Between a projection lens and the deck above it, the light path needs a cover against dust and stray light, in two equal halves that can be put round the lens from both sides; 600 halves a year. Measured from the lens axis and the deck's underside, the deck has a beam opening of 204 x 116 mm and M4 threads at (±50, ±71), the lens barrel is 63 across and ends 170 below, and a foam collar 84 across sits on it with its top at 184 below. Posts 19 mm thick at (±150, ±60) pass outside, and the lens must still turn. The front half's right side wall also holds two stick-on cable tie mounts, 19 mm square, for the touchscreen's video and USB cables: 22 in front of the lens axis, 112 and 140 below the deck.

It carries its own weight and two light cables, so 0.91 mm aluminium sheet (5052-H32) is enough. A tug of 10 N on a cable, 40 mm from the wall's bend, gives 400 N mm; a strip of wall 80 mm wide takes that at 36 MPa, against a yield of about 160, and its free edge moves by about 1 mm. Each half is one laser-cut blank, folded to a front wall, two side walls, a floor and a flange with two 5 mm holes for the deck's screws. The halves are identical: the second is turned by 180 degrees, and they meet on the lens axis with a seam 0.4 mm wide.

The walls stand 3.5 mm outside the beam opening and well inside the posts. The floor lies 184 below the deck and has half of a 67 mm hole, so the barrel turns with 2 mm of room. The foam collar closes that ring.

I don't weld the corners. This leaves slots of about 3 mm between floor and side walls, and 3 mm under the deck at the sides. Some dust can enter there and at the seam, and some scattered light can leave; I accept that for a part that needs only folding. Black anodising absorbs scattered light.

CAD program (CadQuery, mm):

```python
"""Shroud half. Keeps dust off the lens and stray light out of the bay. It hangs from z = 0, in front of the beam's axis."""

import cadquery as cq

BARREL_D = 63
SHROUD_W, SHROUD_D, SHROUD_H, SHROUD_T = 212, 124, 184, 0.91
SHROUD_SCREWS = [(-50, -71), (50, -71)]

t, x, y, low = SHROUD_T, SHROUD_W / 2, -SHROUD_D / 2, -SHROUD_H
front, back = y - t / 2, y + t / 2  # the two faces of the front wall
outer, inner = x + t / 2, x - t / 2  # the two faces of a side wall

# Top flange, front wall and floor; bends have inside radius t
sheet = (
    cq.Workplane("YZ")
    .moveTo(y - 16, 0)
    .lineTo(back - 2 * t, 0)
    .tangentArcPoint((2 * t, -2 * t))
    .lineTo(back, low + 2 * t)
    .tangentArcPoint((t, -t))
    .lineTo(-0.2, low + t)
    .lineTo(-0.2, low)
    .lineTo(front + 2 * t, low)
    .tangentArcPoint((-2 * t, 2 * t))
    .lineTo(front, -2 * t)
    .tangentArcPoint((-t, t))
    .lineTo(y - 16, -t)
    .close()
    .extrude(x - 2.5, both=True)
)

# Front wall and sides
sides = (
    cq.Workplane("XY", origin=(0, 0, low + 3))
    .moveTo(0, front)
    .lineTo(outer - 2 * t, front)
    .tangentArcPoint((2 * t, 2 * t))
    .lineTo(outer, -0.2)
    .lineTo(inner, -0.2)
    .lineTo(inner, back + t)
    .tangentArcPoint((-t, -t))
    .lineTo(0, back)
    .mirrorY()
    .extrude(SHROUD_H - 6)
)

barrel_hole = cq.Workplane("XY", origin=(0, 0, low)).circle((BARREL_D + 4) / 2).extrude(t)
screw_holes = cq.Workplane("XY").pushPoints(SHROUD_SCREWS).circle(5 / 2).extrude(-t)

result = sheet.union(sides).cut(barrel_hole).cut(screw_holes)
```
